Six joints in a tabletop gas grill turn on this part, four at the legs and two at the lid, which makes 90,000 a year. Each is clamped to a fixed face by an M5 screw with a 9.5 mm head, while a stainless sheet turns round it in an 8.2 mm hole: 1.5 mm thick at a leg, together with a spring washer 0.5 mm thick and 16 mm across that must be pressed lightly, and 1 mm thick at the lid, with no washer. The worst load is 140 N across the pivot of a leg. The joints work outdoors, seldom oiled, and the screw must stay tight while they turn.

The screw can stay tight only if it clamps something solid, so the bush is a shouldered sleeve longer than the sheet is thick. Its 8 mm barrel is 2.2 mm long. At a leg that leaves 0.7 mm for the 0.5 mm spring washer, enough to hold the leg by friction. At the lid it leaves 1.2 mm of free play.

The flange is 18 mm across and 1.5 mm thick, so it covers the whole washer and keeps the sheet on. The 5.5 mm bore clears the M5 screw.

Stainless turning on stainless tends to gall, so the bush is brass C260, with 5 µm of nickel against weather. Pressure is low: the washer holds a leg against the fixed face, where the barrel's 0.25 mm chamfer leaves 1.25 mm of the sheet bearing, and 140 N / (8 x 1.25 mm) = 14 MPa. At 90,000 a year it is cold headed and pierced, with little waste. A 0.25 mm chamfer leads the barrel into the hole.

CAD program (CadQuery, mm):

```python
"""Pivot bush. Clamped by its screw, so that legs and hood turn on it and not on a thread."""

import cadquery as cq

SCREW_HOLE = 5.5
BUSH_FLANGE_D = 18
BUSH_FLANGE_T = 1.5
BUSH_D = 8
BUSH_L = 2.2

result = (
    cq.Workplane("XY")
    .circle(BUSH_FLANGE_D / 2)
    .extrude(BUSH_FLANGE_T)
    .edges("%CIRCLE")
    .fillet(0.4)
    .faces("<Z")
    .workplane()
    .circle(BUSH_D / 2)
    .extrude(BUSH_L)
    .faces("<Z")
    .edges()
    .chamfer(0.25)
    .faces(">Z")
    .workplane()
    .hole(SCREW_HOLE)
)
```
